Grinding dust and scraps fall on a robot track, and this part keeps them off one guide rail. Datum: the bed's end, the floor and the track centreline.

The beam's outer face is at x = 520, with M6 threads at height 268, the first 155 from the end and then every 615; expect some scatter from welding. The rail lies between x = 422 and 468. Below the cover pass screw heads up to height 423 and the carriage's bumpers up to 437; the end buffer, 80 across and 80 long at x = 400, reaches 445 and is squeezed by up to 55 in a crash. The drive passes inboard, up to x = 401. Half of these covers go on the other rail at the far end; there the lubricator's stand passes inboard, up to 410 from the centreline, and its pump overhangs from height 500 up.

A bracket with M6 threads at x = 465 and 495 holds the top 25 from the bed's end. The next cover starts at 2155; a plate with like threads at 2130 ties the two together, but isn't fixed to the bed. A flange ear with its rib sticks out of the beam up to height 270, over the first 110. 80 a year.

An angle does the whole job: a top over the rail and a skirt that screws to the beam. I laser-cut it from 3.04 S235 sheet and bend it once, which needs no tooling at this volume.

The top's upper face is at height 450, so its underside clears the resting buffer by 2 and the moving bumpers by 10. It is 100 wide and ends at x = 423, within 1 mm of the rail's inner edge, 22 clear of the drive and 13 of the lubricator's stand. In a crash the squeezed buffer swells. A straight inner edge would leave it 8 on its radius, which a fifth more width uses up, and the buffer could then press on the cover. So the top's inner corner is cut back by 20 over the first 90, which leaves 20; the guide blocks never come within 200 of the bed's end, so the bit of rail laid bare does no harm.

The skirt is 205 deep and reaches below the screw line. A notch 120 × 32 in its lower corner passes the flange ear and rib, with 7 to spare above and 10 beyond.

The cover is 2154 long, which leaves a 1 mm seam to its neighbour. Four screws hold the skirt. Two hold the top to the bracket, and two tie its other end to the next cover. All holes are 7.5 for M6, to allow for the weldment's scatter. It is painted.

CAD program (CadQuery, mm):

```python
"""Long cover right. The origin is its outer top corner at the bed's end: 523 from the track centreline, 450 above the floor."""

import cadquery as cq

SHEET = 3.04
BEND_R = 4
SHEET_HOLE = 7.5  # M6, with room for the weldment's scatter
SECTION = 4000
BEAM_X = 445
BEAM_W = 150
BEAM_OUT = BEAM_X + BEAM_W / 2
END_TOP = 450
COVER_W, COVER_H, COVER_SEAM, COVER_NOTCH = 100, 205, 1, (120, 32)
COVER_CUT, COVER_CUT_L = 20, 90  # off the top's inner corner, beside the buffer
COVER_SCREW_END, COVER_SCREW_PITCH, COVER_SCREW_Z = 155, 615, 268
COVER_SCREW_YS = list(range(COVER_SCREW_END, SECTION, COVER_SCREW_PITCH))
LONG_COVER = 2155
TIE_X = 480
TIE_HOLE_Y = 25
TIE_XS = (-15, 15)


def cover_holes(length):
    """Holes in a cover's top (x, y) and in its skirt (y, z), from its outer corner."""
    top = [(TIE_X + x - BEAM_OUT - SHEET, y) for y in (TIE_HOLE_Y, length - TIE_HOLE_Y) for x in TIE_XS]
    return top, [(y, COVER_SCREW_Z - END_TOP) for y in COVER_SCREW_YS if y < length]


length = LONG_COVER

top, skirt = cover_holes(length)

# A sheet bent once, with the outer corner at the origin
cover = (
    cq.Workplane("XZ", origin=(0, length - COVER_SEAM / 2, 0))
    .polyline([
        (0, 0),
        (-COVER_W, 0),
        (-COVER_W, -SHEET),
        (-SHEET, -SHEET),
        (-SHEET, -COVER_H),
        (0, -COVER_H),
    ])
    .close()
    .extrude(length - COVER_SEAM)
    .edges(cq.selectors.NearestToPointSelector((-SHEET, length / 2, -SHEET)))
    .fillet(BEND_R)
    .edges(cq.selectors.NearestToPointSelector((0, length / 2, 0)))
    .fillet(BEND_R + SHEET)
)

# clears the flange's ear
cover = cover.cut(
    cq.Workplane("XY", origin=(0, 0, -COVER_H))
    .box(4 * SHEET, *COVER_NOTCH, centered=(True, False, False))
)

# clears the buffer, which swells in a crash
cover = cover.cut(
    cq.Workplane("XY", origin=(-COVER_W, 0, -SHEET))
    .box(2 * COVER_CUT, COVER_CUT_L, SHEET, centered=(True, False, False))
)

cover = cover.cut(cq.Workplane("XY").pushPoints(top).circle(SHEET_HOLE / 2).extrude(-SHEET))
cover = cover.cut(cq.Workplane("YZ").pushPoints(skirt).circle(SHEET_HOLE / 2).extrude(-SHEET))

result = cover
```
